Please design the middle body of a sealed servo motor, 12,000 a year. Measure from its front face and the shaft axis.

It joins two end pieces 128 mm apart. Each has a 9 mm long spigot with an O-ring, 166 mm in front and 169 mm behind, and four M8 screws on a 186 mm circle, 11.7 degrees anticlockwise of the diagonals, seen from the front. Between them it grips a steel stator, 168 mm outside, from 16 to 100 mm. Peak torque is 57.3 N m, and the grip must last at 100 °C. The stator has a 4.2 mm groove at the top for clocking.

Four M12 socket-head bolts, heads 18 mm, are reached from behind on a 200 mm circle, on the diagonals. A terminal box sits on top, centred at 103 mm, with M3 screws at ±23.8 mm across and ±16 mm along. Three 2.5 mm leads and an earth connection must reach it. Stay inside 180 mm square.

The same section serves from end to end, so this is an extrusion in 6063-T6, sawn and bored. The section is a cross with arms 121.4 mm wide. Its notches have a 10 mm radius centred on the M12 bolts, which leaves 1 mm round their heads.

The stator seat is bored 167.78 mm and shrunk on. Aluminium outgrows steel by 168 x 11.5e-6 x 80 = 0.15 mm at 100 °C, so 0.07 mm of the 0.22 mm fit remains. A step to 165.5 mm in front stops the stator, and a 4 mm dowel hole at the top clocks it. The wall over the stator is 6.1 mm at the flats.

Both spigot seats are bored after shrinking, with ramps at their mouths for the O-rings. The lead window, 14 by 10 mm, sits at 109 mm, between stator and rear spigot. An M5 thread in a spot face takes the earth.

The part in CadQuery (millimetres):

```python
"""Housing. z runs from its front face toward the rear, and y is up.

A size named ..._AT is a station: its distance behind the motor's mounting face, which lies 20 mm in front of the housing.
"""

import math
import cadquery as cq

FRAME = 180
FLANGE_T = 20
TIE_CIRCLE, TIE_ANGLE = 186, 33.3
HOUSING_AT, HOUSING_L = FLANGE_T, 128
ARM_W, ARM_CORNER, NOTCH_R = 121.4, 5, 10
FRONT_BORE, STATOR_D, REAR_BORE, SEAT_STOCK = 166, 168, 169, 0.25  # the spigots' seats are bored last, with the stator in
STATOR_FIT = 0.22  # shrunk in at 180 C; the housing grips until it reaches 135 C
STATOR_PIN, STATOR_PIN_AT, DOWEL_FIT = (4, 8), 110, 0.02  # ISO 2338 inside the terminal box's gasket; the stator's groove slides onto it
VOID_D, TIE_THREAD, TIE_DRILL, TIE_DEPTH = 11, 8, 6.8, 20
WINDOW_X, WINDOW_AT, WINDOW_W, WINDOW_L, WINDOW_R = 4.7, 129, 14, 10, 4  # way for the phase leads
EARTH_X = -15.2
EARTH_AT = 124
EARTH_THREAD = 5
EARTH_SPOT, EARTH_SPOT_DEPTH = 10.5, 0.3  # spot face, masked from the paint
SPIGOT_L = 9
CORD_RAMP = (0.8, 2.2)  # 20 degrees; its mouth is 0.7 wider than the fitted O-ring
POWER_AT = 123
FOOT_SCREWS = (47.6, 32)
STACK_AT = 36
STACK_L = 84
STACK_END = STACK_AT + STACK_L


def polar(radius, angle):
    return radius * math.cos(math.radians(angle)), radius * math.sin(math.radians(angle))


def lean(height, angle):
    return height * math.tan(math.radians(angle))


def section(points):
    """Half section of a round piece, from (radius, z)."""
    return cq.Workplane("XZ").polyline(points).close()


def spots(places, diameter, z):
    """Circles at height z."""
    return cq.Workplane("XY", origin=(0, 0, z)).pushPoints(places).circle(diameter / 2)


def bore_tool(diameter, depth, drill, drill_depth):
    """A blind tapped hole going down from z = 0, with its tap drill's point."""
    return section(
        [(0, 0), (diameter / 2, 0), (diameter / 2, -depth), (drill / 2, -depth), (drill / 2, -drill_depth), (0, -drill_depth - lean(drill / 2, 20))]
    ).revolve(360, (0, 0), (0, 1))


def corners(width, length):
    return [(sx * width / 2, sy * length / 2) for sx, sy in ((1, 1), (-1, 1), (-1, -1), (1, -1))]


TIES = [polar(TIE_CIRCLE / 2, TIE_ANGLE + 90 * k) for k in range(4)]
VOIDS = [(-x, y) for x, y in TIES]
FOOT_HOLE = (3, 6.4, 2.5, 7.3)


def reach(edge):
    """How far out an upright edge stands, along x or y."""
    return max(abs(edge.Center().x), abs(edge.Center().y))


def cross_block():
    """Blank of the housing: a square, notched behind each mounting hole."""
    return (
        cq.Workplane("XY")
        .rect(FRAME, ARM_W)
        .extrude(HOUSING_L)
        .union(cq.Workplane("XY").rect(ARM_W, FRAME).extrude(HOUSING_L))
        .edges("|Z")
        .filter(lambda e: reach(e) < ARM_W / 2 + 1)
        .fillet(NOTCH_R)
        .edges("|Z")
        .filter(lambda e: reach(e) > FRAME / 2 - 1)
        .fillet(ARM_CORNER)
    )


def housing_bore():
    """From the rear: ramp, spigot seat, way in for the stator, its seat and shoulder, front spigot seat, ramp."""
    rear, seat, front, deep = REAR_BORE / 2, (STATOR_D - STATOR_FIT) / 2, FRONT_BORE / 2, SPIGOT_L + 0.5
    return [(rear + CORD_RAMP[0], HOUSING_L), (rear, HOUSING_L - CORD_RAMP[1]), (rear, HOUSING_L - deep), (rear - SEAT_STOCK, HOUSING_L - deep - 0.5),
            (rear - SEAT_STOCK, STACK_END - HOUSING_AT + 2), (seat, STACK_END - HOUSING_AT), (seat, STACK_AT - HOUSING_AT), (front - SEAT_STOCK, STACK_AT - HOUSING_AT),
            (front - SEAT_STOCK, deep + 0.5), (front, deep), (front, CORD_RAMP[1]), (front + CORD_RAMP[0], 0)]


top = cq.Plane(origin=(0, FRAME / 2, -HOUSING_AT), xDir=(1, 0, 0), normal=(0, 1, 0))  # its y is minus the station

housing = (
    cross_block()
    .cut(section([(0, HOUSING_L), *housing_bore(), (0, 0)]).revolve(360, (0, 0), (0, 1)))
    .cut(spots(VOIDS, VOID_D, 0).extrude(HOUSING_L))
    .cut(spots(TIES, TIE_DRILL, 0).extrude(HOUSING_L))
)
for start in (0, HOUSING_L - TIE_DEPTH):
    housing = housing.cut(spots(TIES, TIE_THREAD, start).extrude(TIE_DEPTH))

window = cq.Workplane(top).center(WINDOW_X, -WINDOW_AT).rect(WINDOW_W, WINDOW_L).extrude(-12).edges("|Y").fillet(WINDOW_R)
earth = cq.Workplane(top).center(EARTH_X, -EARTH_AT)
housing = (
    housing.cut(window)
    .cut(earth.circle(EARTH_THREAD / 2).extrude(-12))
    .cut(cq.Workplane(top).center(0, -STATOR_PIN_AT).circle((STATOR_PIN[0] - DOWEL_FIT) / 2).extrude(-12))
    .cut(cq.Workplane(top).center(EARTH_X, -EARTH_AT).circle(EARTH_SPOT / 2).extrude(-EARTH_SPOT_DEPTH))
)
for x, y in corners(*FOOT_SCREWS):
    housing = housing.cut(bore_tool(*FOOT_HOLE).val().moved(top.location * cq.Location((x, y - POWER_AT, 0))))

result = housing
```
